A fixed handle on a gym machine ends in a bare 22 mm steel tube. A rubber sleeve, 30 mm across, covers the handle and stops 15 mm short of the tube's end. This part finishes that end: it covers the tube, butts against the sleeve and feels smooth to a sweaty hand that slides over it. It carries no load beyond knocks. One goes on each machine, 300 a year.

The hand passes from rubber to cap, so the cap has the sleeve's 30 mm diameter and leaves no step. It is turned from 6061 aluminium bar and polished; bare aluminium doesn't rust in sweat.

The bore is 22.25 mm, a slip fit on the tube with a thin gap for glue. It is 16 mm deep, 1 mm more than the tube that sticks out, so the cap closes on the rubber before it bottoms on the steel. A 5 mm floor brings the length to 21 mm.

The outer end is rounded to 3 mm, which takes away the edge that a palm would meet there. At the open end, the rubber beside the cap sinks under a grip and bares the outer rim, where a sliding hand would catch a square corner. A 0.5 mm chamfer breaks that corner; the wall there is 3.9 mm thick and can spare it. Everything is round about one axis, so a lathe makes the whole piece.

The part in OpenSCAD (millimetres):

```openscad
// Steady cap.

$fn = 96;

FIT = 0.25;
STEADY_D = 22;
STEADY_CAP_L = 21;
STEADY_BORE = STEADY_D + FIT;
STEADY_CAP_DEPTH = 16;
STEADY_SLEEVE_D = 30;
EDGE = 0.5;  // chamfer on the outer rim, beside the sleeve
FILLET = 3;
eps = 0.01;

module body() {
    r = STEADY_SLEEVE_D / 2;
    steps = $fn / 4;

    rotate_extrude()
        polygon(concat(
            [[0, 0]],
            [for (i = [0 : steps])
                let (a = -90 + 90 * i / steps)
                [r - FILLET + FILLET * cos(a), FILLET + FILLET * sin(a)]],
            [[r, STEADY_CAP_L - EDGE], [r - EDGE, STEADY_CAP_L], [0, STEADY_CAP_L]]
        ));
}

module cap() {
    difference() {
        body();
        translate([0, 0, STEADY_CAP_L - STEADY_CAP_DEPTH])
            cylinder(d = STEADY_BORE, h = STEADY_CAP_DEPTH + eps);
    }
}

cap();
```
